- Carries a balance that reads 0.1 mg in 120 g; its weighing cell must not shift.
- Datum: x from centre line, y rearward, z from bench.
- Housing, 2.5 mm wall: y −110.5 to 247, 174 mm wide in front, 199 behind; lower edge z 21, z 56 behind y 183; M4 at (±60, 12), (±82, 135), z 24.
- Partitions under its ribs: y −42.3, z 24; y 166.3, z 42. Cables cross them in 4.5 mm notches: at x 60 in front, at x −48, 0, 32, 60 behind.
- Cell plate, z 16: M4 at (±36, −16), (±36, 13).
- Calibration drive, z 16: M3 at (±12, 147).
- Circuit board, z 22: M3 at (±54, 181), (±54, 235), (±24, 235); rear sockets at x −40, 0, 40.
- Front feet, M8 at (±87, 3): 34 mm finger wheels, tops at z 11.5, rising 2.5 mm. Rear foot (0, 225).
- Weighing hook reached from below at (0, 80); cover pivots at (0, 104).
- Load 72 N; 8,000 a year.

Tilt decides the material. A tilt of 1.3 mrad takes 120 g x 0.0013² / 2 = 0.1 mg off the reading, so the cell's seat must stay where it was adjusted. A plastic moulding would carry 72 N, but it can creep under the cell's screws. I die-cast the base in A380 with the four cell pads in one plane, so that tightening bends the cell plate little.

The wall is 4.5 mm thick at the z 21 seam. Its outer part carries the housing's 2.5 mm edge, and a lip 3 mm high stands inside that edge. At the rear the wall rises to z 56, where it is 3 mm thick and has no lip. The three socket windows so lie whole in the casting, and the housing comes down without having to pass the sockets. One slide forms them.

Each front foot has 10 mm of M8 thread and a recess with its roof at z 14, which leaves the 2.5 mm of travel. The wheel stands 87 + 17 − 99.5 = 4.5 mm out of the side, where a finger can turn it.

CAD program (build123d, mm):

```python
"""Base."""

from functools import cache
from math import radians, tan
from build123d import *

belly_z = 8
seam_z = 21
riser_z = 56
body_x, shoulder_x, nose_x = 99.5, 90.5, 87  # half widths at the seam
nose_y, shoulder_y, body_y, rear_y = -110.5, -33, -9, 247
riser_y = (176, 183)  # foot and top of the step in the seam
wall, base_wall, base_floor, lip_h, boss_thread = 2.5, 4.5, 3, 3, 9
foot_at = (87, 3)
foot_d = 34
foot_h = 11.5
foot_pitch = 1.25
foot_roof = foot_h + 2 * foot_pitch
well_at, well_z = [(s * x, y) for x, y in ((60, 12), (82, 135)) for s in (-1, 1)], 24  # housing screws
hatch_y = 80
hatch_d = 16
hatch_screw_y = 104
board_y = 209
board_z = 22
board_t = 1.6
board_holes = [(s * x, y) for x, y in ((54, -28), (54, 26), (24, 26)) for s in (-1, 1)]
sockets = {"power": (-40, 11, 12), "serial": (0, 33, 14), "usb": (40, 17, 9)}
notch, notch_x = 4.5, {"cell": -48, "home": 0, "motor": 32, "display": 60}
front_wall, rear_wall = (-42.3, 86.6, seam_z + lip_h, [notch_x["display"]]), (166.3, 96.1, 42, list(notch_x.values()))
play = 0.3
pan_y = 89
cell_z, carrier_t = 20, 4
carrier_screws = [(s * 36, y) for y in (-76, -105) for s in (-1, 1)]
bracket_z = -carrier_t
bracket_screws = [(-12, 58), (12, 58)]
PITCH = {1.6: 0.35, 2: 0.4, 2.5: 0.45, 3: 0.5, 4: 0.7, 8: 1.25}


def outline(corners, plane=Plane.XY):
    """A face through corners (u, v) or (u, v, radius)."""
    with BuildSketch(plane) as sketch:
        Polygon(*[c[:2] for c in corners], align=None)
        for u, v, radius in (c for c in corners if len(c) == 3):
            fillet(sketch.vertices().sort_by_distance((u, v))[0], radius)
    face = sketch.sketch.face()
    return face if face.normal_at().dot(plane.z_dir) > 0 else -face


def both(half):
    """The right half of an outline, and its mirror image."""
    return half + [(-u, *rest) for u, *rest in reversed(half)]


def oblong(x, y0, y1, z, r0=0.5, r1=None):
    return outline(both([(x, y0, r0), (x, y1, r1 or r0)]), Plane.XY.offset(z))


def turned(profile):
    """A round piece from its half section (radius, z)."""
    with BuildPart() as piece:
        revolve(outline(profile, Plane.XZ), Axis.Z)
    return piece.part


def peg(d, z0, z1, draft=1.0, tip_r=0):
    """A boss or core pin, d across at its tip z1 and wider by its draft at its root z0."""
    return turned([(0, z0), (d / 2 + abs(z1 - z0) * tan(radians(draft)), z0), (d / 2, z1, tip_r) if tip_r else (d / 2, z1), (0, z1)])


def tapped(d, depth):
    """A tapped hole down from z = 0, with its drilled run-out; in bosses up to z 16 it passes through the floor."""
    core, end = (d - PITCH[d]) / 2, -depth - 3 * PITCH[d]
    return turned([(0, 0), (d / 2, 0), (d / 2, -depth), (core, -depth), (core, end), (0, end - 0.6 * core)])


def across(profile, half=150):
    """A section (y, z), drawn out to both sides."""
    return Solid.extrude(outline(profile, Plane.YZ.offset(-half)), (2 * half, 0, 0))


def footprint(z, inset=0.0, front=None):
    """The housing's outline at height z, set in from the seam."""
    front = inset if front is None else front
    jog = 0.2 * inset
    return outline(both([(nose_x - inset, nose_y + front, 12 - inset), (shoulder_x - inset, shoulder_y + jog, 20 + inset),
                         (body_x - inset, body_y + jog, 20 - inset), (body_x - inset, rear_y - inset, 8 - inset)]), Plane.XY.offset(z))


def shell(*levels):
    """A ruled body through outlines (z, inset, inset at the front)."""
    return Solid.make_loft([footprint(*level).outer_wire() for level in levels], ruled=True)


def riser(gap=0.0):
    """All that lies below the seam between base and housing."""
    return across([(-150, -20), (300, -20), (300, riser_z), (riser_y[1] - gap, riser_z, 3), (riser_y[0] - gap, seam_z, 3), (-150, seam_z)])


def above_belly(rise=0.0):
    z = belly_z + rise
    return across([(-130, z + 3), (-40, z), (300, z), (300, 100), (-130, 100)])


def rim(body, z, way):
    """The edges between the sides of a body and its faces that look up or down (way 1, -1), beyond the height z."""
    caps = [face for face in body.faces() if way * face.normal_at().Z > 0.9 and way * (face.center().Z - z) > 0]
    return [edge for face in caps for edge in face.edges() if sum(edge in other.edges() for other in caps) == 1]


@cache
def base_room():
    room = (shell((belly_z, base_wall + 1.5, base_wall + 8), (seam_z, base_wall), (riser_z + 4, base_wall - 1)) & above_belly(base_floor)).solid()
    return room.fillet(1.2, rim(room, seam_z, -1))


def base_bosses():
    """Tapped bosses: x, y, top, thread."""
    return ([(x, y, well_z, 4) for x, y in well_at] + [(x, board_y + y, board_z, 3) for x, y in board_holes]
            + [(x, pan_y + y, cell_z - carrier_t, 4) for x, y in carrier_screws]
            + [(x, pan_y + y, cell_z + bracket_z, 3) for x, y in bracket_screws] + [(0, hatch_screw_y, belly_z + 6, 3)])


def socket_window(x, w, h):
    face = Plane((x, rear_y - base_wall - 1, board_z + board_t + h / 2 - 0.5), x_dir=(-1, 0, 0), z_dir=(0, 1, 0))
    return Solid.extrude_taper(outline(both([(w / 2, -h / 2, 1), (w / 2, h / 2, 1)]), face), (0, base_wall + 2, 0), -5)


@cache
def base_casting():
    with BuildPart() as base:
        add(shell((belly_z - 1, 2.5, 9), (seam_z, 0), (riser_z + 4, 0.7)) & above_belly() & riser())
        add(shell((seam_z, wall + play), (seam_z + lip_h, wall + play + 0.2)))
        with BuildPart(mode=Mode.SUBTRACT):
            add(base_room())
            with Locations(*[(s * foot_at[0], foot_at[1]) for s in (-1, 1)]):
                add(peg(foot_d + 8, belly_z, foot_roof + base_floor, 5), mode=Mode.SUBTRACT)
                add(peg(12, foot_roof, well_z, 2), mode=Mode.SUBTRACT)
            for x, y, top, thread in base_bosses():
                add(Pos(x, y) * peg(thread + 3.5, belly_z, top, 2), mode=Mode.SUBTRACT)
        for y, half, top, notches in (front_wall, rear_wall):
            extrude(oblong(half, y - 1, y + 1, top), belly_z + 2 - top, taper=-1)
            for x in notches:
                cut = [(x + u, z, *r) for u, z, *r in both([(notch / 2 - 0.3, top - notch, 1.5), (notch / 2, top)])]
                extrude(outline(cut, Plane.XZ.offset(-y)), 3, both=True, mode=Mode.SUBTRACT)
        with Locations(*[(s * foot_at[0], foot_at[1]) for s in (-1, 1)]):
            add(peg(foot_d + 3, belly_z - 1, foot_roof, 5), mode=Mode.SUBTRACT)
        add(Pos(0, hatch_y) * peg(hatch_d, belly_z, belly_z + base_floor + 1, 6), mode=Mode.SUBTRACT)
        add([socket_window(*size) for size in sockets.values()], mode=Mode.SUBTRACT)
    return base.part


with BuildPart() as base:
    add(base_casting())
    for x, y, top, thread in base_bosses():
        add(Pos(x, y, top) * tapped(thread, boss_thread), mode=Mode.SUBTRACT)
    with Locations(*[(s * foot_at[0], foot_at[1], well_z) for s in (-1, 1)]):
        Hole(4, well_z - foot_roof)  # M8

result = base.part
```
